The side tube of a wheelbarrow frame turns sharply where the leg meets the rail that runs to the wheel. That bend is highly stressed, and this part reinforces it from outside.

- The tube is steel, 32 mm in diameter with a 1.5 mm wall, bent to a centre-line radius of 85 mm. Leg and rail stand at 106.7° to each other.
- Beyond the bend, both arms are straight to at least 200 mm from the point where their centre lines would meet, and their outer side is free.
- Bending in the plane of the knee reaches about 125 Nm, which is 119 MPa in the bare tube. Aim to take at least a fifth off that.
- It is welded on before painting and must fit the left or the right knee.
- We need 100,000 a year.

Bending acts in the plane of the knee, so steel standing in that plane helps most. A flat plate against the side of the tube does that. At 30 x 3 it adds 3 × 30³ / 12 = 6,750 mm⁴ to the tube's 16,750. If the welds make the two work together, stress falls from 119 to about 85 MPa, more than a fifth.

The outline follows the tube, with edge radii of 70 and 100 about the 85 centre line. The bend ends 63 mm from the corner. The plate runs on to 182 mm down the leg and 133 along the rail, so it ends on straight tube, and its round tips avoid a sharp corner there.

A flat plate touches a round tube along one line only, so the welds must be laid well into the groove on each side. It is blanked from S355 as a chevron that nests along the strip. Being flat, it turns over for the other knee.

The model, in CadQuery:

```python
"""Knee plate."""

import math
import cadquery as cq

PLATE_T = 3  # thickness of this plate
HEAVY_T = 4  # thickness of the crossbar that lies on the rails and carries the tray
DECK_SLOPE = 6.5
DECK = cq.Location((-659, 0, 344), (0, 1, 0), DECK_SLOPE)
TUBE_D = 32
TUBE_BEND_R = 85
RAIL_Y = 79
RAIL_DEPTH = TUBE_D / 2 + HEAVY_T
FOOT = cq.Vector(-577, 303, -189)
KNEE = cq.Vector((DECK * cq.Location((272, 133, -RAIL_DEPTH))).toTuple()[0])
RAIL_BEND = cq.Vector((DECK * cq.Location((595, RAIL_Y, -RAIL_DEPTH))).toTuple()[0])
KNEE_W, KNEE_LEG, KNEE_RAIL = 30, 182, 133
KNEE_ANGLE = math.degrees((FOOT - KNEE).getAngle(RAIL_BEND - KNEE))


def polar(length, angle):
    return cq.Vector(length * math.cos(math.radians(angle)), length * math.sin(math.radians(angle)))


def knee_outline():
    half, tip = KNEE_W / 2, KNEE_W / 2 - 0.5
    heel = polar(half / math.sin(math.radians(KNEE_ANGLE / 2)), KNEE_ANGLE / 2)
    leg, across = polar(KNEE_LEG, KNEE_ANGLE), polar(half, KNEE_ANGLE + 90)
    corners = [
        (heel * -1, TUBE_BEND_R + half),
        (cq.Vector(KNEE_RAIL, -half), tip),
        (cq.Vector(KNEE_RAIL, half), tip),
        (heel, TUBE_BEND_R - half),
        (leg - across, tip),
        (leg + across, tip),
    ]
    return [(point.x, point.y, radius) for point, radius in corners]


outline = knee_outline()
thickness = PLATE_T

blank = (
    cq.Workplane("XY")
    .polyline([corner[:2] for corner in outline])
    .close()
    .extrude(thickness / 2, both=True)
)
for x, y, radius in outline:
    blank = blank.edges(cq.selectors.NearestToPointSelector((x, y, 0))).fillet(radius)

result = blank
```
